This carriage joins a ball nut, four guide blocks and a slider inside a robot arm. Datum: screw axis, x from the slider's middle. Block tops are at z -12 mm, centred at x -47 and -4.5, y ±35, each 32 mm wide with M3 holes 20 x 25 mm. The nut (28 mm body, 47 long, six M5 on 38 mm) seats at x -68. The slider sits at z 22 on six M6 at (-49, ±22), (-5, ±21), (10, ±15) and two 6 mm pins, a round one at (-60, 0) and a diamond pin with an 8 x 1.5 mm collar at (10, 0). Its grease arrives at (-23, 25), for the nut at x -45 and block ports at x -29.8 and -21.7, y ±35. A switch flag goes below at x -26, z -20, on M3 at y ±10. Base walls are at y ±52, narrowing to ±43.5 above z -1. Buffers at y ±34, z 10 meet it at x -68, and at x 30 beside a fixed 48 mm wide nose. Thrust is 543 N, crashes 3.5 kN. 300 a year.

Everything here depends on the nut bore being true to the block faces, so it is milled and bored from one piece of 6061-T6.

The walls shape the section. Above z -1 the body is 84 mm wide, 1.5 mm clear each side. Below, 6.5 mm wings reach 102 mm to cover the blocks; the outer M3 heads on them end at z -2.5, still under the narrowing.

A keel hangs between the blocks. One side is the datum that two blocks are pushed against; the other is 1 mm clear, so the second rail finds its own place. The keel also closes the metal round the 28 H7 nut bore and carries the flag.

Beside the bore, the two M5 threads at y ±19 break into the wells of the inner M3 screws at x -57. About 8 mm of each thread stays whole, 1.6 diameters, which is enough to hold the nut. But the ends of these M5 screws stand over the M3 heads, so the block screws must go in before the nut's screws and come out after them.

At the front a 50 mm fork passes the nose, and its tines take the buffers in straight compression. Grease runs in grooves 4 mm wide and 2 mm deep on the top face, closed by the slider, then through slanting ducts to O-ring seats over the block ports.

The model, in build123d:

```python
"""Y carriage."""

import math
from types import SimpleNamespace
from build123d import *

PITCH = {3: 0.5, 4: 0.7, 5: 0.8, 6: 1, 12: 1, 16: 1.5, 25: 1.5}
CLEARANCE = {3: 3.4, 4: 4.5, 5: 5.5, 6: 6.6}
COUNTERBORE = {3: 6, 4: 8, 5: 10, 6: 11}
LEAD_IN = 0.5
DOWEL_PRESS = 0.015  # the hole that keeps an m6 dowel is reamed this much under size (P7); its mate is H7
RECESS_OVER, RECESS_DEEP = 2.5, 1.7  # the diamond pin's collar lies in a recess, this much wider than the pin, where the slider shuts it in
TOP, SEAT, FLOOR = 32, -28, -31  # top, rail seat and floor, from the screw's axis
LEDGE = 3
WALL = 3.5
SKIRT = 2.5
CAP_T = 8
PAD_TOP = 14
NECK_BOTTOM = -10
SLIDER_SCREWS = [(-49, 22), (-5, 21), (10, 15)]
SLIDER_DOWELS = [(-60, 0), (10, 0)]
GREASE_X = -23
GREASE_Y = 25
GREASE_WAY_D, GREASE_GROOVE_W, GREASE_GROOVE, NUT_PORT = 3, 4, 2, 23  # NUT_PORT from the nut's flange
SEAL_D = 6
SEAL_SINK = 0.8
NUT_D = 28
NUT_L = 47
NUT_PCD = 38
NUT_X, SCREW_WAY_D, KEEL, KEEL_PLAY, CARRIAGE_W = -68, 20, -20, 1, 84  # the carriage's x from the slider's middle
FORK_X, FORK_W, FORK_R, TINE_X, TINE_TOP = 16, 50, 8.5, 30, 15.5  # its tines pass the housing's nose and meet the buffers
CARRIAGE_TOP = TOP + NECK_BOTTOM
FLAG_X = -26
FLAG_SCREW_Y = 10
EARTH_X = 28
EARTH_Y = 37
JUNCTION_W = 8


def module(**sizes):
    m = SimpleNamespace(**sizes)
    m.axis = m.height - TOP
    m.seat, m.floor = m.axis + SEAT, m.axis + FLOOR
    m.ledge, m.shoulder = m.seat + LEDGE, m.gauge + m.rail.width / 2
    m.inner = m.width / 2 - SKIRT - WALL
    m.profile = m.length - 2 * CAP_T
    m.rail_holes = [(m.rail_x + (k - (m.rail_screws - 1) / 2) * m.rail.pitch, y) for y in (-m.gauge, m.gauge) for k in range(m.rail_screws)]
    m.blocks = [(x, y) for x in m.block_x for y in (-m.gauge, m.gauge)]
    m.block_holes = [(x + a * m.rail.holes[0] / 2, y + b * m.rail.holes[1] / 2) for x, y in m.blocks for a in (-1, 1) for b in (-1, 1)]
    m.port_x = (m.block_x[0] + m.rail.port, m.block_x[1] - m.rail.port)
    m.ports = [(x, y) for x in m.port_x for y in (-m.gauge, m.gauge)]
    m.wing = SEAT + m.rail.total
    m.earth = (m.length - EARTH_X, m.plug_side * EARTH_Y)
    m.junction_y = 1 + JUNCTION_W / 2 - m.inner
    return m


RAIL_15 = SimpleNamespace(width=15, height=15, waist=11, pitch=60, screw=4, hole=4.5, head=7.5, sink=5.3, total=28, gap=4.3,
                          block=(61.4, 39.4, 34), holes=(26, 26), deep=5, port=25, bolt=16, block_bolt=20)
RAIL_MINI = SimpleNamespace(width=15, height=10, waist=12.6, pitch=40, screw=3, hole=3.5, head=6, sink=4.5, total=16, gap=4,
                            block=(42.1, 26.7, 32), holes=(20, 25), deep=4, port=17.2, bolt=12, block_bolt=10)
X = module(name="X", length=820, width=140, height=84, seam=29, wall_top=50, slider=472, cover_holes=[(18, 46), (18, 56)],
           face_holes=[(y, 68.5) for y in (-54, -45, 45, 54)],
           rail=RAIL_15, gauge=42, rail_x=340, rail_l=628, rail_screws=11, block_x=(-50, 12), wing_t=15.5,
           motor_l=86, plug_side=1, beam=10, tail_screw_y=(32, 44), cap_screw=(57, 7))
Y = module(name="Y", length=800, width=116, height=68, seam=20.5, wall_top=46, slider=467, cover_holes=[(33, 46.5), (45, 46.5)],
           cap_screw=(51.5, 7.5),
           rail=RAIL_MINI, gauge=35, rail_x=334, rail_l=596, rail_screws=15, block_x=(-47, -4.5), wing_t=6.5,
           motor_l=70, plug_side=-1, beam=18, tail_screw_y=(34,), face_holes=[(y, 59) for y in (-35, -12, 12, 35)])
BRACKET_L = 128
BRACKET_FACE = -4
BRACKET_H = 122
ARM_Z = BRACKET_H - Y.width / 2
BRACKET_AT = Vector(X.slider, 0, X.height + PAD_TOP)
UP = (Align.CENTER, Align.CENTER, Align.MIN)
DOWN = (Align.CENTER, Align.CENTER, Align.MAX)


def pair(x, y):
    return [(x, -y), (x, y)]


def mirrored(spots):
    return [spot for x, y in spots for spot in pair(x, y)]


def circle(diameter, angles):
    return [(diameter / 2 * math.cos(math.radians(a)), diameter / 2 * math.sin(math.radians(a))) for a in angles]


def on_z(z, spots, way=1):
    """Places (x, y) on a face at z that looks up, or down."""
    return [Location((x, y, z), (0 if way > 0 else 180, 0, 0)) for x, y in spots]


def on_x(x, spots, way=1):
    """Places (y, z) on a face at x that looks along x, or against it."""
    return [Location((x, y, z), (0, 90 * way, 0)) for y, z in spots]


NUT_HOLES = circle(NUT_PCD, (-45, 0, 45, 135, 180, 225))
SLIDER_HOLES = mirrored(SLIDER_SCREWS)
THREAD = {"cover": 7, "clamp": 7.5, "base end": 10, "slider": 13.5, "nut": 11.5, "motor": 10.5, "flag": 6, "guide": 5.5, "side": 4.5,
          "tail block": 13.5, "tray": 7.5, "nipple": 6, "chain bracket": 10.5}


def hole(places, d, depth):
    with Locations(*places):
        Cylinder(d / 2, depth, align=DOWN, mode=Mode.SUBTRACT)


def tapped(places, d, depth, blind=True):
    hole(places, d, depth)
    if blind:
        hole(places, d - PITCH[d], depth + 2 * PITCH[d])


def counterbored(places, d, depth, sink):
    hole(places, CLEARANCE[d], depth)
    hole(places, COUNTERBORE[d], sink)


def flared(places, d, by):
    with Locations(*places):
        Cone(d / 2, d / 2 + by, by, align=DOWN, mode=Mode.SUBTRACT)


def bored(places, d, depth):
    hole(places, d, depth)
    flared(places, d, LEAD_IN)


def slab(x0, x1, width, z0, z1, y=0, mode=Mode.ADD):
    with Locations(((x0 + x1) / 2, y, z0)):
        Box(x1 - x0, width, z1 - z0, align=UP, mode=mode)


def grease_grooves(m):
    """Across the carriage, along each side to the blocks' ducts, and back to the nut's: (start, end)."""
    sides = [((m.port_x[0], y), (m.port_x[1], y)) for y in (-GREASE_Y, GREASE_Y)]
    return [tuple(pair(GREASE_X, GREASE_Y)), *sides, ((GREASE_X, 0), (NUT_X + NUT_PORT, 0))]


def block_ducts(m):
    """They slant from the groove's floor to the O-rings over the blocks' ports: the mouth on the carriage's top, and the length."""
    ducts = []
    for x, y in m.ports:
        port = Vector(x, y, m.wing + SEAL_SINK)
        up = (Vector(x, math.copysign(GREASE_Y, y), CARRIAGE_TOP - GREASE_GROOVE) - port).normalized()
        length = (CARRIAGE_TOP - port.Z) / up.Z
        ducts.append((Location(Plane(port + up * length, z_dir=up)), length + GREASE_WAY_D))
    return ducts


X.place = Location()
Y.place = Location(Plane(BRACKET_AT + (BRACKET_FACE, BRACKET_L / 2 - Y.length, ARM_Z), x_dir=(0, 1, 0), z_dir=(-1, 0, 0)))
X.frame, X.carrier, Y.frame, Y.carrier = "base", "arm", "arm", "tool slider"
m = Y

wing, span, between = m.wing + m.wing_t, 2 * m.gauge + m.rail.block[2], 2 * m.gauge - m.rail.block[2]
with BuildPart() as carriage:
    slab(NUT_X, FORK_X, between - KEEL_PLAY, KEEL, m.wing, y=-KEEL_PLAY / 2)
    slab(NUT_X, TINE_X, span, m.wing, wing)
    slab(NUT_X, TINE_X, CARRIAGE_W, m.wing, TINE_TOP)
    slab(NUT_X, FORK_X, CARRIAGE_W, TINE_TOP, CARRIAGE_TOP)
    with BuildSketch(Plane.XY.offset(m.wing)):
        with Locations((FORK_X, 0)):
            RectangleRounded(FORK_W, FORK_W, FORK_R, align=(Align.MIN, Align.CENTER))
    extrude(amount=TINE_TOP - m.wing, mode=Mode.SUBTRACT)
    hole(on_x(NUT_X, [(0, 0)], -1), SCREW_WAY_D, FORK_X - NUT_X)
    bored(on_x(NUT_X, [(0, 0)], -1), NUT_D, NUT_L + 1)  # H7 for the ball nut
    tapped(on_x(NUT_X, NUT_HOLES, -1), 5, THREAD["nut"])
    counterbored(on_z(CARRIAGE_TOP, m.block_holes), m.rail.screw, CARRIAGE_TOP - m.wing, CARRIAGE_TOP - wing)
    tapped(on_z(CARRIAGE_TOP, SLIDER_HOLES), 6, THREAD["slider"])
    hole(on_z(CARRIAGE_TOP, SLIDER_DOWELS), 6 - DOWEL_PRESS, CARRIAGE_TOP)
    hole(on_z(CARRIAGE_TOP, SLIDER_DOWELS[1:]), 6 + RECESS_OVER, RECESS_DEEP)
    tapped(on_z(KEEL, pair(FLAG_X, FLAG_SCREW_Y), -1), 3, THREAD["flag"])
    with BuildSketch(Plane.XY.offset(CARRIAGE_TOP)):
        for start, end in grease_grooves(m):
            SlotCenterPoint((Vector(start) + Vector(end)) / 2, end, GREASE_GROOVE_W)
    extrude(amount=-GREASE_GROOVE, mode=Mode.SUBTRACT)
    hole(on_z(CARRIAGE_TOP, [(NUT_X + NUT_PORT, 0)]), GREASE_WAY_D, CARRIAGE_TOP)
    hole(on_z(m.wing, m.ports, -1), SEAL_D, SEAL_SINK)
    for mouth, length in block_ducts(m):
        hole([mouth * Pos(0, 0, GREASE_WAY_D)], GREASE_WAY_D, length + GREASE_WAY_D)

result = carriage.part
```
